- Drive wheel body for a mobile robot, between a keyed axle and a bonded rubber tyre. 80 a year.
- Datum: the tyre's mid-plane on the axis; outward is positive.
- Tyre: 170 inside, 200 outside, from -25 to +25.
- Axle: 25 mm seat ending at +41, with an 8 x 7 x 22 round-ended key that stands 3 mm proud. A spacer of 32 mm diameter ends at +16. Outside, a nut clamps the wheel through a washer of 40 mm diameter.
- A fixed bearing housing, 62 mm in diameter, reaches out to +12 inside the wheel. Its flange and screw heads, 90 across, end at -26.
- A bumper's backing rail stands at +73; washer and nut need 26 mm before it.
- Load: 650 N radial, 30 N m peak torque.
- Dry indoor floors.

The housing has to sit inside the wheel, so the body is a deep dish: a rim, a web on the outer side and a hub. At 80 a year I turn it from a sawn disc of 6061, which saves a casting pattern, and broach the keyway.

The rim is 50 wide and 7 thick, and backs the whole tyre. Its 156 mm bore leaves 47 mm around the housing. The web is 9 thick, from +16 to +25, so it clears the housing's end by 4. The radial load acts only about 20 mm from it, which makes 13 N m.

The hub is 48 in diameter and runs from +16 to +42. That is 1 mm past the axle's seat, so the nut clamps the hub and not the shoulder. At 30 N m the key pushes with 2,400 N on 14 x 3 mm of hub, or 57 MPa, which 6061-T6 stands easily.

CAD program (OpenSCAD, mm):

```openscad
// Wheel. Z is the axis and points outward; z = 0 lies 40 mm inward of the tyre's mid-plane, so the brief's +16 is z = 56 here.

$fn = 192;

TRACK = 480;
TYRE_W = 50;
RIM_D = 170;
RIM_BORE = 156;
HUB_D = 48;
HUB_L = 26;
HOUSING_Y = 200;
HOUSING_L = 52;
WHEEL_BEARING = [25, 52, 15, 33.6];
HUB_GAP = 4;
AXLE_KEY = [8, 7, 22, 4];
HUB_Z = HOUSING_L + HUB_GAP;
eps = 0.01;

// Revolves a profile of (diameter, z) about Z, with its inner corners rounded to r.
module turned(corners, r) {
    rotate_extrude()
        offset(r = -r, $fn = 48)
            offset(delta = r)
                polygon([for (c = corners) [c[0] / 2, c[1]]]);
}

RIM_Z = TRACK / 2 - TYRE_W / 2 - HOUSING_Y;

d = WHEEL_BEARING[0];
key = AXLE_KEY[0];
high = AXLE_KEY[1];
deep = AXLE_KEY[3];
out = RIM_Z + TYRE_W;

difference() {
    turned([
        [RIM_BORE, RIM_Z],
        [RIM_D, RIM_Z],
        [RIM_D, out],
        [HUB_D, out],
        [HUB_D, HUB_Z + HUB_L - 0.5],
        [HUB_D - 1, HUB_Z + HUB_L],
        [d, HUB_Z + HUB_L],
        [d, HUB_Z + 0.5],
        [d + 1, HUB_Z],
        [RIM_BORE, HUB_Z]
    ], r = 3);
    translate([-key / 2, 0, HUB_Z - eps])
        cube([key, d / 2 - deep + high + 0.3, HUB_L + 2 * eps]);
}
```
